Three vacuum lines, each with its own solenoid valve, have to be gathered into one line to a separator. The valves have male G1/8 threads 7 mm long and stand upright in a row. Each is turned in by hand: its body is 30 mm square, and its hose port reaches 32 mm from its axis. The common line leaves at one end of the row through a G1/8 fitting. The piece sits on a flat steel stand 260 x 50 mm with two M6 threads, 170 mm apart and 12 mm to one side of the row's line, centred on the row. Inside is air at 80 kPa below atmosphere with water and silicon slurry, and no passage may be under 6 mm. The yearly need is 30.

Wet slurry under vacuum asks for a stainless body with few joints, so I drill one piece of 304 square bar. It is 38.1 mm wide, 200 mm long and faced to 37.5 mm high.

An 8.5 mm gun-drilled bore runs lengthwise 22 mm above the base. It enters at the outlet end and stops just past the last valve, so it needs no plug. Three G1/8 ports come down from the top to its centreline.

The ports are 55 mm apart. A valve being turned in needs about 33 mm, and its neighbour's body takes 15 mm, which leaves 7 mm. Two 6.6 mm holes go right through for the stand's screws. At 12 mm off the centreline they leave 4.4 mm of metal beside the bore.

The part in OpenSCAD (millimetres):

```openscad
// Manifold.

$fn = 96;

CLEAR_M6 = 6.6;
G18 = 9.728;
PORT_DEPTH = 10;
MANIFOLD_L = 200;
MANIFOLD_W = 38.1;
MANIFOLD_H = 37.5;
MANIFOLD_BORE = 8.5;
MANIFOLD_AXIS = 22;
MANIFOLD_PORTS = [-55, 0, 55];
MANIFOLD_SCREWS = [for (y = [-85, 85]) [12, y]];

eps = 0.01;

module holes(d, z0, z1, at = [[0, 0]]) {
    for (p = at)
        translate([p[0], p[1], z0])
            cylinder(d = d, h = z1 - z0);
}

ports = MANIFOLD_PORTS;
far_end = MANIFOLD_L / 2;

difference() {
    translate([-MANIFOLD_W / 2, -far_end, 0])
        cube([MANIFOLD_W, MANIFOLD_L, MANIFOLD_H]);

    // Main bore and its port, open at the -y end
    rotate([90, 0, 0]) {
        holes(MANIFOLD_BORE, -ports[2] - MANIFOLD_BORE, far_end + eps, [[0, MANIFOLD_AXIS]]);
        holes(G18, far_end - PORT_DEPTH, far_end + eps, [[0, MANIFOLD_AXIS]]);
    }

    // Top ports, down to the bore's axis
    holes(G18, MANIFOLD_AXIS, MANIFOLD_H + eps, [for (y = ports) [0, y]]);

    // Mounting screws
    holes(CLEAR_M6, -eps, MANIFOLD_H + eps, MANIFOLD_SCREWS);
}
```
